- Turns the pull of an air cylinder's rod through a right angle, to draw a clamping hook down.
- Datum: pivot axis; x toward the cylinder, y toward the panel.
- Pivot: two bronze bushes, 13 mm outside and 7.5 mm long, with 3 mm flanges, go in from both sides. Width between the frame's cheeks is 22.2 mm.
- Input: a 13 mm roller, 8 mm long, moves along y = −22 from x = −8.9 to +7.1, with 1.5 mm more in reserve. It runs in a rod fork with an 8.2 mm gap.
- Output: an 8 mm pin through the hook's eye (8 mm thick, radius 7) must go from (−19.6, +4.2) to (−17.7, −9.4).
- Nothing may pass x = +21.
- Worst load: 2.2 kN on the hook's pin, about 2 kN at the roller.
- Greased, dusty; 1,000 a year.

The roller rubs in a slot and a pin bears in thin lugs, so the crank is milled from 16MnCr5, case-hardened, and its bores ground.

- The two pin positions put the output arm at 20 mm, 80° from the slotted arm.
- The hub and output arm are 16 mm wide. With both bush flanges this makes 22 mm, leaving 0.1 mm each side.
- The slotted arm is 8 mm thick to enter the rod's fork. Its slot is 13.15 mm wide and open at the end, so the roller can be laid in.
- The roller's centre moves between 22 and 23.7 mm from the pivot. The slot's round end is centred at 21.8 mm and the prongs end at 28 mm.
- The output arm is split by an 8.2 mm gap round the hook, which loads the pin in double shear. The lugs are 3.9 mm thick with 3 mm of metal round the hole: 2,200 / (4 × 3 × 3.9) = 47 MPa.

The part in build123d (millimetres):

```python
"""Crank."""

from math import acos, cos, degrees, hypot, radians, sin, tan
from build123d import *

def polar(length, angle, start=(0, 0)):
    return (start[0] + length * cos(radians(angle)), start[1] + length * sin(radians(angle)))


DRILL_POINT = 140
LEAD_IN = 0.5
HOLE_BREAK = 0.3
SIDE_PLAY = 0.2
SLOT_PLAY = 0.15
CRANK_W, LINK_T, HUB_R, EYE_R = 16, 8, 11.5, 7
ARM, ARM_ANGLE, PRONG_L, PRONG_R, SLOT_ROOT = 20, 80, 28, 2, 21.8
FORK_FLOOR = [(-HUB_R, -14), (-HUB_R, -6), (-7.5, 13)]  # of the gap that takes the hook
BUSH_D = 13
DRIVE_D = 8
ROLLER_D = 13
EYE = polar(ARM, 270 - ARM_ANGLE)


def outline(corners):
    """A face from corners (x, y) or (x, y, radius)."""
    face = Face(Wire.make_polygon([c[:2] for c in corners]))
    for corner in corners:
        if len(corner) > 2:
            face = face.fillet_2d(corner[2], [min(face.vertices(), key=lambda v: hypot(v.X - corner[0], v.Y - corner[1]))])
    return face if face.normal_at().Z > 0 else -face


def section(corners):
    """Half the section of a round piece, from corners (radius, z)."""
    return Plane.XZ * outline(corners)


def drilled(*steps, point=DRILL_POINT, edge=HOLE_BREAK):
    """A hole down from z = 0 in steps (diameter, depth), with a broken edge and the drill's point."""
    corners, top = [(0, 0), (steps[0][0] / 2 + edge, 0)][:2 if edge else 1], edge
    for d, depth in steps:
        corners += [(d / 2, -top), (d / 2, -depth)]
        top = depth
    corners.append((0, -top - steps[-1][0] / 2 / tan(radians(point / 2))))
    return Solid.revolve(section(corners), 360, Axis.Z)


def facing(at, out):
    return Location(Plane(origin=at, z_dir=out))


def crank_arm_sketch():
    """The hub and the forked arm, at the crank's full width."""
    way, spread = 270 - ARM_ANGLE, degrees(acos((HUB_R - EYE_R) / ARM))
    with BuildSketch() as arm:
        Circle(HUB_R)
        with Locations(EYE):
            Circle(EYE_R)
        add(outline([polar(HUB_R, way - spread), polar(EYE_R, way - spread, EYE), polar(EYE_R, way + spread, EYE), polar(HUB_R, way + spread)]))
    return arm.sketch


def crank_tongue_sketch():
    """The slotted arm that takes the roller."""
    with BuildSketch() as tongue:
        add(outline([(HUB_R, 0), (-HUB_R, 0), (-HUB_R, -PRONG_L, PRONG_R), (HUB_R, -PRONG_L, PRONG_R)]))
        with Locations((0, -PRONG_L)):
            SlotCenterToCenter(2 * (PRONG_L - SLOT_ROOT), ROLLER_D + SLOT_PLAY, rotation=90, mode=Mode.SUBTRACT)
        chamfer([v for v in tongue.vertices() if abs(v.Y + PRONG_L) < 0.01 and abs(v.X) < ROLLER_D / 2 + SLOT_PLAY], LEAD_IN)
    return tongue.sketch


arm, tongue = crank_arm_sketch(), crank_tongue_sketch()
with BuildPart() as crank:
    extrude(arm, CRANK_W / 2, both=True)
    extrude(tongue, LINK_T / 2, both=True)
    extrude(outline(FORK_FLOOR + [(-2 * ARM, FORK_FLOOR[-1][1]), (-2 * ARM, FORK_FLOOR[0][1])]), (LINK_T + SIDE_PLAY) / 2, both=True, mode=Mode.SUBTRACT)
    for at, d in (((0, 0), BUSH_D), (EYE, DRIVE_D)):
        with Locations([facing((*at, side * CRANK_W / 2), (0, 0, side)) for side in (1, -1)]):
            add(drilled((d, CRANK_W / 2), point=180, edge=LEAD_IN), mode=Mode.SUBTRACT)

result = crank.part
```
